- Joins a soft-serve dispenser to a robot's tool flange. The dispenser must come off with one screw and go back upright.
- Datum: the robot flange's face, z = 0, on its axis.
- Robot side: ISO 9409-1-31.5-4-M5, with a 20 mm recess 6 mm deep, four M5 threads at 45° and a 5 mm pin hole on the 31.5 mm circle.
- Dispenser side: a stub whose 44 mm shoulder stands at z = 24. Its pin, 15.96 mm thick and 15 long, points to the robot and has an M5 cross thread at z = 17. A 4 mm dowel hole lies 17 mm off the axis, opposite the thread's mouth. With the robot's pin hole at +X, that mouth faces +Y, which is up.
- Loads: 40 N at z = 70; 12 N m about the axis.
- Wet, wiped, in view. 120 a year.

Both ends are round fits, so this is a turned piece of 304, 44 mm across to match the stub's shoulder and 24 mm long, or 29 mm with its spigot. It is polished, because it stands in view and gets wet.

A 19.92 mm spigot centres it in the robot's recess. The 0.08 mm of play lets spigot and pin enter together, though they are machined in different set-ups. The four M5 heads are sunk 12 mm, below the front face.

The stub's pin slides into a 16 mm bore. One M5 screw from the side draws it tight, with its head in a 6 mm deep counterbore.

A single screw wouldn't fix the angle well, so a 4 mm dowel is pressed in 17 mm off the axis. If it took the whole 12 N m alone, that would be 706 N, or 56 N/mm² in shear.

CAD program (FreeCAD, mm):

```python
"""Coupling."""

import math
import FreeCAD as App
import Part
from FreeCAD import Vector

X, Y, Z = Vector(1, 0, 0), Vector(0, 1, 0), Vector(0, 0, 1)
CLEAR = {2: 2.4, 2.5: 2.9, 3: 3.4, 4: 4.5, 5: 5.5, 6: 6.6, 8: 9, 10: 11}
PILOT_SLIP = 0.08  # of a turned pilot whose dowel hole is reamed in another set-up, so that both go in together
OVER = 0.1


def spun(points):
    """A round piece about Z, from the corners (radius, z) of its half section."""
    corners = [Vector(r, 0, z) for r, z in points]
    return Part.Face(Part.makePolygon(corners + corners[:1])).revolve(Vector(0, 0, 0), Z, 360)


def placed(tool, at, way):
    """Copies of a tool with their mouths at the given points, pointing the way in."""
    turn = App.Rotation(Z, way)
    return [tool.transformed(App.Placement(p, turn).toMatrix()) for p in at]


def screw_holes(at, way, d, depth, sunk):
    """Clearance holes; sunk is the counterbore: diameter, depth."""
    r, head = d / 2, sunk[0] / 2
    tool = spun([(0, -OVER), (head, -OVER), (head, sunk[1]), (r, sunk[1]), (r, depth), (0, depth)])
    return placed(tool, at, way)


def reamed_holes(at, way, d, depth):
    """Blind dowel holes, drilled 1 mm deeper than they are reamed."""
    r, core, drilled = d / 2, round(d - 0.2, 1) / 2, depth + 1
    tip = drilled + core * math.tan(math.radians(20))
    tool = spun([(0, -OVER), (r, -OVER), (r, depth), (core, depth), (core, drilled), (0, tip)])
    return placed(tool, at, way)


def circle_of(pcd, count, z=0.0, start=0.0):
    """Points evenly spaced on a bolt circle about Z; start counts from +X."""
    turns = [math.radians(start + 360 * k / count) for k in range(count)]
    return [(X * math.cos(t) + Y * math.sin(t)) * (pcd / 2) + Z * z for t in turns]


ISO_RECESS = 20
ISO_PCD = 31.5
COUPLING_D = 44
COUPLING_L = 24
STUB_PIN = (16, 15)
CROSS_Z = 17
KEY_R = 17

c = 0.6
pilot_r = (ISO_RECESS - PILOT_SLIP) / 2
outer_r = COUPLING_D / 2
bore_r = STUB_PIN[0] / 2
bore_z = COUPLING_L - STUB_PIN[1] - 1
COUPLING = [
    (0, -5),
    (pilot_r - c, -5),
    (pilot_r, -5 + c),
    (pilot_r, 0),
    (outer_r - c, 0),
    (outer_r, c),
    (outer_r, COUPLING_L - c),
    (outer_r - c, COUPLING_L),
    (bore_r + c, COUPLING_L),
    (bore_r, COUPLING_L - c),
    (bore_r, bore_z),
    (0, bore_z),
]
COUPLING_HOLES = screw_holes(circle_of(ISO_PCD, 4, COUPLING_L, 45), -Z, CLEAR[5], COUPLING_L, sunk=(9.2, COUPLING_L - 12))
COUPLING_PIN = reamed_holes(circle_of(ISO_PCD, 1), Z, 4.97, 6)
COUPLING_CROSS = screw_holes([Vector(0, COUPLING_D / 2, CROSS_Z)], -Y, CLEAR[5], COUPLING_D / 2 - 6, sunk=(9.2, 6))
COUPLING_KEY = reamed_holes([Vector(0, -KEY_R, COUPLING_L)], -Z, 3.97, 6)  # its dowel keeps the dispenser upright

result = spun(COUPLING)
for hole in COUPLING_HOLES + COUPLING_PIN + COUPLING_CROSS + COUPLING_KEY:
    result = result.cut(hole)
result = result.removeSplitter()
Part.show(result)
```
